In a scrubber's dirty-water tank, the water shoots in as a level jet and should drop its debris into a basket. Design the piece that turns the jet down. Datum: the middle of the basket's floor.

- Basket: thin stainless sheet, 124 mm wide, 122 mm from front to back, 88 mm high, open on top.
- Jet: 36 mm across, 114 mm up, from the rear. It crosses the basket's rear side about 16 mm left of centre and heads 15 degrees to the right.
- The tank's lid is 158 mm up and can come 15 mm closer under suction.
- Basket and deflector lift out together through the tank's mouth with two fingers, holding up to 2 kg of wet dirt.
- Dirty water and detergent at all times.
- 200 a year.

The jet needs a wall to strike and a roof to keep it from splashing over, so the piece is a hood: roof, front wall and two sides, open to the rear. It is one blank of 1 mm stainless steel 304, laser-cut and folded, then tumbled so that fingers meet no sharp edge.

The roof lies 140 mm up, 3 mm under the lid at its lowest. Between the basket's rim and the roof that leaves a mouth 51 mm high, centred on the 36 mm jet. The jet strikes the front wall about 17 mm right of centre, well inside its width, and the water falls into the basket.

The walls reach 14 mm down outside the basket's rim, which gives an overlap for spot welds, so that both lift as one. A slot of 56 × 24 mm in the roof takes two fingers.

The part in CadQuery (millimetres):

```python
"""Deflector. The jet from the inlet strikes it and falls into the basket. Two fingers lift both by the slot."""

import cadquery as cq

BASKET = (62, 61, 88)
DEFLECTOR_Z = 140

(x, y, _), low = BASKET, BASKET[2] - 14
t = 1
r = t
height = DEFLECTOR_Z - low

# top and two sides
sides = (
    cq.Workplane("XY", origin=(0, 2 - y, low))
    .box(2 * (x + t), 2 * y - 2, height, centered=(True, False, False))
    .edges("|Y and >Z")
    .fillet(r + t)
)
sides_inside = (
    cq.Workplane("XY", origin=(0, 2 - y, low))
    .box(2 * x, 2 * y - 2, height - t, centered=(True, False, False))
    .edges("|Y and >Z")
    .fillet(r)
)

# top and front
front = (
    cq.Workplane("XY", origin=(0, -y - t, low))
    .box(2 * (x - 2), y + t, height, centered=(True, False, False))
    .edges("|X and >Z and <Y")
    .fillet(r + t)
)
front_inside = (
    cq.Workplane("XY", origin=(0, -y, low))
    .box(2 * (x - 2), y, height - t, centered=(True, False, False))
    .edges("|X and >Z and <Y")
    .fillet(r)
)

# finger slot
slot = cq.Workplane("XY", origin=(-24, 30, low)).slot2D(56, 24).extrude(height)

result = sides.cut(sides_inside).union(front.cut(front_inside)).cut(slot)
```
